Rear housing of a robot's portrait touchscreen. Datum: centre of the screen's front face; y up, z toward the user.

- Front frame: rim at z = −18, 334 × 582, corner radius 22. Its screw bosses end there, at x = ±156, y = ±86 and ±258, for 2.9 mm screws.
- Display panel's back at z = −17; its mounting frame at z = −28, four M4 threads on a 100 mm square.
- Steel angles bear on the housing's back at z = −34, within ±62 of the centre, and are screwed through it into the display.
- Computer board 138 × 88, centred (0, −165), 15 high with sockets; 2.2 mm screws at ±65, ±40. Leads plug in from outside, from above.
- 20 W of heat.
- 100 N rearward at y = −250.
- 600 a year.

A tray 34 mm deep in all would leave 14 mm behind the panel, and the board with its sockets stands 15 mm. Making the whole housing deeper would look heavy, so only a hump of 152 × 112 mm runs back to 58 mm. A 72 mm wide notch along its upper edge lets the leads plug in from outside.

I mould it in ABS with 3 mm walls. The sides taper 3° and the rear edge is rounded to 12 mm.

Four pads, 3 mm high, bridge the gap to the display's frame. The M4 screws therefore clamp angle, housing and display solidly together, and the 100 N goes that way into the steel. How far the lower edge gives is to be tested.

Eight wells take the frame's screws from behind. Twelve slots of 40 × 3 mm, half near the top and half near the bottom, let air rise past the display.

The part in CadQuery (millimetres):

```python
"""Screen back. Its screw wells open to the rear."""

import cadquery as cq

SIDES = (1, -1)
WALL = 3
DRAFT = 1
SEAM = 0.6
CLEAR = {2.2: 2.6, 2.9: 3.4, 3: 3.4, 4: 4.5, 4.2: 4.8, 5: 5.5, 6: 6.6, 8: 9}
PILOT = {2.2: 1.7, 2.9: 2.3, 4.2: 3.3}
SLOT_DRAFT = 0.6
SCREEN_W, SCREEN_H, SCREEN_R, BEZEL_DEEP, SCREEN_DEEP = 334, 582, 22, 18, 34
BEZEL_SCREWS = [(x * 156, y) for y in (-258, -86, 86, 258) for x in SIDES]
VESA, DISPLAY_DEEP, ANDROID_Y, ANDROID_PITCH = 100, 28, -165, (130, 80)  # VESA 100
HUMP_Y, HUMP_SIZE, HUMP_DEEP, HUMP_PORT = -162, (152, 112), 58, (72, 14)  # over the computer board, open at the top


def down(depth, y=0):
    """A workplane at depth that looks to the rear, along -Z; its y is the part's y."""
    return cq.Workplane(cq.Plane((0, y, -depth), (-1, 0, 0), (0, 0, -1)))


def post(places, d, length):
    """Drafted columns that start d across and grow to the rear."""
    return places.circle(d / 2).extrude(length, taper=-DRAFT)


def pilot(places, screw, length):
    """The cored holes for thread-forming screws; they narrow to the rear."""
    return places.circle(PILOT[screw] / 2).extrude(length, taper=SLOT_DRAFT)


def boss(places, screw, length=60):
    """From its end to the wall."""
    return post(places, PILOT[screw] + 4.2, length).cut(pilot(places, screw, length))


def window(plane, wide, high, radius, length, draft=DRAFT):
    """A drafted opening that grows along the plane's Z."""
    outline = cq.Sketch().rect(wide, high).vertices().fillet(radius)
    return plane.placeSketch(outline).extrude(length, taper=-draft)


ANDROID_Z, GATE_D = 9 - HUMP_DEEP, 12


def screen_back_body(depth):
    """The back's outside, or what lies depth inside it."""
    start = BEZEL_DEEP + SEAM / 2
    body = (
        window(down(start), SCREEN_W - 2 * depth, SCREEN_H - 2 * depth, SCREEN_R - depth, SCREEN_DEEP - start - depth, -3)
        .faces("<Z").edges().fillet(12 - depth)
    )
    root = SCREEN_DEEP - WALL - 1
    hump = (
        window(down(root, HUMP_Y), HUMP_SIZE[0] - 2 * depth, HUMP_SIZE[1] - 2 * depth, 8 - depth, HUMP_DEEP - root - depth, -2)
        .faces("<Z").edges().fillet(4.5 - depth)
    )
    return body.union(hump)


back = screen_back_body(0).cut(screen_back_body(WALL))

# screw wells, from the bezel to the wall
wells = post(down(BEZEL_DEEP + 1).pushPoints(BEZEL_SCREWS), 2 * 2.9 + 6, 30)
back = back.union(wells.intersect(screen_back_body(WALL / 2)))
back = back.union(post(down(BEZEL_DEEP).pushPoints(BEZEL_SCREWS), 8, 2))

# display posts and computer board bosses
back = back.union(post(down(DISPLAY_DEEP).rarray(VESA, VESA, 2, 2), 10, 4))
back = back.union(boss(down(-ANDROID_Z, ANDROID_Y).rarray(*ANDROID_PITCH, 2, 2), 2.2, 7))

vents = (
    down(SCREEN_DEEP - WALL - 1)
    .pushPoints([(x, y) for x in (-80, 80) for y in (-244, -236, -228, 228, 236, 244)])
    .slot2D(40, 3)
    .extrude(WALL + 2, taper=-DRAFT)
)
port = window(down(SCREEN_DEEP, HUMP_Y + (HUMP_SIZE[1] - HUMP_PORT[1]) / 2 + 1), *HUMP_PORT, 2, HUMP_DEEP)
back = back.cut(vents).cut(port)

# the wells' hollows and their screw holes
back = back.cut(post(down(BEZEL_DEEP + WALL).pushPoints(BEZEL_SCREWS), 2 * 2.9 + 1.5, 30))
back = back.cut(down(BEZEL_DEEP - 1).pushPoints(BEZEL_SCREWS).circle(CLEAR[2.9] / 2).extrude(WALL + 2))

# VESA holes and the gate
back = back.cut(down(DISPLAY_DEEP).rarray(VESA, VESA, 2, 2).circle(CLEAR[4] / 2).extrude(SCREEN_DEEP))
back = back.cut(down(DISPLAY_DEEP).circle(GATE_D / 2).extrude(SCREEN_DEEP))

result = back
```
